A thumb moves this cap on a toy controller's joystick. Heights are measured from the joystick's pivot.

1. It fits a 2.4 mm stem that ends 16 mm up. From 9 mm up, the stem has a flat 0.8 mm from its axis.
2. The stick tilts 25 degrees each way about two crossed axes.
3. It passes through an opening 18.3 mm square with 6.5 mm corner radii. The opening's lower edge lies 8.9 mm up at mid-side.
4. The shell's inner face round the opening is a ball of 18.8 mm radius, centred 7.5 mm below the pivot.
5. The cap hides the mechanism and keeps crumbs out while the stick moves along either axis.
6. A thumb must not slip off. The cap goes on by hand press and stays on.
7. We need 400,000 a year.

Covering the opening settles the shape. Seen from the pivot, the opening's edge lies about 46 degrees from upright, and the stick adds 25. The opening's rounded corners ask for a little more, nearly 73 degrees in all. A ball-shaped skirt whose outer edge reaches nearly 74 degrees therefore still just covers it at full tilt along one axis. The skirt's outer radius is 12.3 mm, which passes under the opening's edge with about 0.45 mm to spare. With the stick pushed fully into a corner, a gap does open at the far side, and I accept that.

The cap is one ABS moulding. Two slides form the neck and skirt under the head, and the core forms the inside.

The bore clears the round stem except at two flats, which bite by 0.045 mm each and yield as the cap is pressed on. A third face meets the stem's own flat and stops it turning. The 4.9 mm neck leaves 1.2 mm of wall round the stem.

The head is 13 mm across, with fifteen 1 mm dimples and finer dots between them for grip.

The model, in FreeCAD:

```python
"""Stick cap."""

import math
import FreeCAD as App
import Part
from FreeCAD import Vector

STICK_PIVOT = 26.0
STICK_TOP = 45.8
SKIRT_R, SKIRT_WALL, SKIRT_ANGLE, NECK_D, HEAD_D = 12.3, 1.1, 72, 4.9, 13.0
STICK_HEAD_Z = STICK_TOP - STICK_PIVOT - 1.6  # the head's widest line, above the pivot
DIMPLE_D, DIMPLE_RINGS = 1.0, ((0, 1), (2.0, 4), (4.2, 10))
DOT_D, DOT_RINGS = 0.35, ((1.2, 4), (2.2, 4), (3.1, 10), (4.2, 10))  # fine dots between the dimples
STEM_D, STEM_FLAT, STEM_TOP = 2.4, 0.8, 16.0
CRUSH = 0.045


def polar(r, degrees, z=0.0):
    """The point r along that direction."""
    angle = math.radians(degrees)
    return Vector(r * math.cos(angle), r * math.sin(angle), z)


def profile(points, place):
    """A face through points; a point given as [u, v] is the middle of an arc."""
    edges, last, middle = [], place(*points[0]), None
    for point in [*points[1:], points[0]]:
        if isinstance(point, list):
            middle = place(*point)
            continue
        end = place(*point)
        curve = Part.LineSegment(last, end) if middle is None else Part.Arc(last, middle, end)
        edges.append(curve.toShape())
        last, middle = end, None
    return Part.Face(Part.Wire(edges))


def turned(points):
    """The profile (r, z) revolved about the upright through the origin."""
    return profile(points, lambda r, z: Vector(-r, 0, z)).revolve(Vector(0, 0, 0), Vector(0, 0, 1), 360)


def lobed(d, z0, z1):
    """The bore for a pressed shaft: it clears the shaft but for three flats, which yield."""
    corners = [polar(d - 2 * CRUSH, angle, z0) for angle in (60, 180, 300)]
    prism = Part.Face(Part.makePolygon(corners + corners[:1])).extrude(Vector(0, 0, z1 - z0))
    return Part.makeCylinder(d / 2 + 0.03, z1 - z0, Vector(0, 0, z0)).common(prism)


def stem(d, z0, z1):
    """The stick's stem with its flat."""
    flat = Part.makeBox(3 - STEM_FLAT, 6, z1 - z0 + 2, Vector(STEM_FLAT, -3, z0 - 1))
    return Part.makeCylinder(d / 2, z1 - z0, Vector(0, 0, z0)).cut(flat)


top, r, neck = STICK_TOP - STICK_PIVOT, HEAD_D / 2, NECK_D / 2
ball = lambda radius, degrees: (radius * math.sin(math.radians(degrees)), radius * math.cos(math.radians(degrees)))
inner, root = SKIRT_R - SKIRT_WALL, math.degrees(math.asin((neck + 0.7) / SKIRT_R))
hem = ball(inner, SKIRT_ANGLE)[1]
skirt = [(0, inner), list(ball(inner, 35)), ball(inner, SKIRT_ANGLE), (math.sqrt(SKIRT_R**2 - hem**2), hem), list(ball(SKIRT_R, 40)), ball(SKIRT_R, root)]
waist = [[neck + 0.2, SKIRT_R - 0.1], (neck, SKIRT_R + 0.5), (neck, top - 5.2), [neck + 0.45, top - 4.3], (neck + 1.3, top - 3.8)]
head = [(r - 1.0, STICK_HEAD_Z - 1.2), [r, STICK_HEAD_Z], (r - 1.0, STICK_HEAD_Z + 1.2), [r / 2, top - 0.15], (0, top)]

cap = turned(skirt + waist + head)
cap = cap.cut(lobed(STEM_D, inner - 1, STEM_TOP).common(stem(STEM_D + 0.1, inner - 1, STEM_TOP)))

dimples = []
for radius, count in DIMPLE_RINGS:
    for i in range(count):
        dimples.append(Part.makeCylinder(DIMPLE_D / 2, 1, polar(radius, 360 / count * i, top - 0.8)))
cap = cap.cut(dimples)

dots = []
for radius, count in DOT_RINGS:
    for i in range(count):
        dots.append(Part.makeCylinder(DOT_D / 2, 1, polar(radius, 360 / count * (i + 0.5), top - 0.45)))
cap = cap.cut(dots)

result = cap
Part.show(result)
```
